The gland closes the rod end of a hydraulic cylinder, guides the rod and stops the piston.

- Datum: the outer face of the cylinder head, which is 124 mm across with an 84 mm bore.
- Rod: 50 mm, chromed, sliding and carrying some side load.
- The piston (80 mm bore) must be stopped 60 mm inside the datum face.
- A 21 mm oil port enters the head's bore from the side, 39 mm inside the face, and must stay open with the piston on its stop.
- Oil at up to 250 bar inside; rock dust and water outside.
- End-stop force: estimated at up to 310 kN.
- It has to come off for new seals.
- Yearly need: 120.

One turned piece does all three jobs. I choose ductile iron from cast bar: the rod can run directly in it, over about 69 mm, so no separate guide bush is needed.

The spigot reaches 60 mm in and its end face stops the piston. That face, 68 over 52 mm, sees 310,000/1,508 = 206 MPa. Over its first 33 mm the spigot is only 70 mm across, which leaves a 7 mm ring of oil in front of the port. Behind that it fills the bore at 83.9 mm, with a groove for an O-ring and back-up ring.

A 22 mm flange matches the 124 mm head. Eight M10 screws sit on a 104 mm circle, midway in the head's wall; each takes 39 kN at the stop, which class 10.9 bears. The rod seal has a groove inside, and a 23 mm nose carries the wiper at the very end. Overall length is 105 mm.

The model, in CadQuery:

```python
"""Gland. z = 0 is the end face that stops the piston, and z runs outward; the head's outer face, the datum, lies at z = 60."""

import cadquery as cq

FIT = 0.1
CLEAR = {8: 9, 10: 11, 12: 13.5, 16: 17.5, 20: 22}
BORE, ROD, HEAD = 80, 50, 124
HEAD_LENGTH = 57
GLAND_LAP = 3
HEAD_RELIEF = 4
GLAND_FLANGE = 22
GLAND_NOSE = 23
GLAND_SCREWS = 8
GLAND_SPIGOT = HEAD_LENGTH + GLAND_LAP
GLAND_LENGTH = GLAND_SPIGOT + GLAND_FLANGE + GLAND_NOSE
GLAND_RING = (3.3, 45, 51.3)
ROD_SEAL, WIPER = (5, 70, 78), (5, GLAND_LENGTH - 7, GLAND_LENGTH)


def ring(outer, inner, a, b):
    """A plain ring between two diameters, from z = a to z = b."""
    return cq.Workplane("XY", origin=(0, 0, a)).circle(outer / 2).circle(inner / 2).extrude(b - a)


stop, pilot, neck = BORE - 10, BORE + HEAD_RELIEF, ROD + 24
face, seat = GLAND_SPIGOT + GLAND_FLANGE, ROD + 2 * WIPER[0]

# (diameter, z) down the outside and back through the bore
outside = [
    (stop - 2, 0), (stop, 1), (stop, 33),
    (pilot - 2, 33), (pilot - FIT, 36), (pilot - FIT, GLAND_SPIGOT),
    (HEAD, GLAND_SPIGOT), (HEAD, face - 1), (HEAD - 2, face),
    (neck, face), (neck, GLAND_LENGTH - 3), (neck - 6, GLAND_LENGTH),
]
bore = [
    (ROD + 2, 0), (ROD, 1), (ROD, WIPER[1]),
    (seat, WIPER[1]), (seat, GLAND_LENGTH - 0.5), (seat + 1, GLAND_LENGTH),
]

gland = (
    cq.Workplane("XZ")
    .polyline([(d / 2, z) for d, z in outside + bore[::-1]])
    .close()
    .revolve(360, (0, 0, 0), (0, 1, 0))
)

# seal grooves: the ring in the pilot, the rod seal in the bore
gland = gland.cut(ring(pilot + 2, pilot - 2 * GLAND_RING[0], *GLAND_RING[1:]))
gland = gland.cut(ring(ROD + 2 * ROD_SEAL[0], ROD - 2, *ROD_SEAL[1:]))

# screw holes through the flange
screws = (
    cq.Workplane("XY", origin=(0, 0, GLAND_SPIGOT))
    .polarArray((pilot + HEAD) / 4, 180 / GLAND_SCREWS, 360, GLAND_SCREWS)
    .circle(CLEAR[10] / 2)
    .extrude(GLAND_FLANGE)
)

result = gland.cut(screws)
```
